The tube in the middle of a small fan holds its bearing and motor and keeps the oil in. The shaft lies level. All heights are from the tube's closed end.

- The plastic frame is moulded round the lowest 4 mm and must hold for good.
- Thrust magnet, 5 × 3 mm, glued in from behind. It must pull the steel shaft through the floor.
- Thrust pad, 4.2 mm in diameter, 0.5 thick, at 3.5 mm.
- Split nylon washer, 5.5 mm outside, 2.5 mm hole, 0.5 thick, at 5.6 mm. It opens to pass a 2.97 mm shaft.
- Sintered sleeve, 7.03 mm in diameter and 9.5 long, pressed in, its lower end at 6.3 mm.
- Oil cover, 8.3 mm in diameter, 0.5 thick, at 16.2 mm, to be locked in.
- Stator, 10 mm bore, glued on, its foot at 8.5 mm. It must run true to the sleeve and mustn't squeeze it.
- The rotor's hub comes down to 17.5 mm.

40,000 a year.

Brass C260 doesn't shield the magnet, can be turned and bears cold work at the mouth. The tube is turned from bar, with the seats of sleeve and stator cut in one chucking so that they share an axis.

Outside, a knurled foot of 11.5 mm diameter with a groove 1.5 mm wide locks into the plastic. The foot's end at 8.5 mm is the stator's shoulder. Above it the tube is 9.94 mm, so glue fills 0.03 mm a side and nothing presses on the bearing.

Inside, the bores step open toward the mouth, so pad, washer, sleeve and oil cover all go in from that side. Only 0.5 mm of brass separates magnet and thrust pad. The washer swells to about 5.97 mm over the shaft, so its recess is 6.2 mm.

The tube ends at 17 mm, 0.5 mm short of the hub. Its mouth is staked in to 7.8 mm over the oil cover.

CAD program (FreeCAD, mm):

```python
"""Bearing tube."""

import FreeCAD as App
import Part
from FreeCAD import Vector

STATOR_BORE, GLUE_PLAY = 10, 0.06  # glued, so that the stator doesn't squeeze the bearing
TUBE_D, TUBE_TOP, TUBE_FOOT_D, STATOR_Z, TUBE_CHAMFER = STATOR_BORE - GLUE_PLAY, 17, 11.5, 8.5, 0.3
TUBE_KEY_D = 10.5
TUBE_KEY = (1.5, 3)
MAGNET_H = 3
POCKET_D = 5.1
FLOOR_Z = 3.5
WELL_D = 4.5
WASHER_Z, RECESS_D = 5.6, 6.2  # the washer floats here, with room to open over the shaft's tip
SEAT_Z, SEAT_D, SEAT_CHAMFER = 6.3, 7, 0.2
OIL_Z = 16.2
OIL_SEAT_D = 8.4
OIL_T = 0.5
STAKE_D = 7.8


def turned(profile):
    """A profile of (r, z), revolved about z."""
    points = [Vector(r, 0, z) for r, z in profile]
    face = Part.Face(Part.makePolygon(points + points[:1]))
    return face.revolve(Vector(0, 0, 0), Vector(0, 0, 1), 360)


def ring(outside, bore, height):
    return Part.makeCylinder(outside / 2, height).cut(Part.makeCylinder(bore / 2, height))


def tube_outside(length):
    top, foot, key, (low, high) = TUBE_D / 2, TUBE_FOOT_D / 2, TUBE_KEY_D / 2, TUBE_KEY
    return turned([
        (0, 0), (foot, 0), (foot, low), (key, low), (key, high), (foot, high), (foot, STATOR_Z), (top, STATOR_Z),
        (top, length - TUBE_CHAMFER), (top - TUBE_CHAMFER, length), (0, length),
    ])


def open_tube(length):
    """The bearing tube before it is staked."""
    tube = tube_outside(length)
    for d, floor in ((WELL_D, FLOOR_Z), (RECESS_D, WASHER_Z), (SEAT_D, SEAT_Z), (OIL_SEAT_D, OIL_Z)):
        tube = tube.cut(Part.makeCylinder(d / 2, TUBE_TOP, Vector(0, 0, floor)))
    seat_rim = Part.makeCone(
        SEAT_D / 2, SEAT_D / 2 + SEAT_CHAMFER, SEAT_CHAMFER, Vector(0, 0, OIL_Z - SEAT_CHAMFER)
    )
    tube = tube.cut(seat_rim)
    return tube.cut(Part.makeCylinder(POCKET_D / 2, MAGNET_H))


stake = ring(OIL_SEAT_D, STAKE_D, TUBE_TOP - OIL_Z - OIL_T).translated(Vector(0, 0, OIL_Z + OIL_T))

result = open_tube(TUBE_TOP).fuse(stake).removeSplitter()
Part.show(result)
```
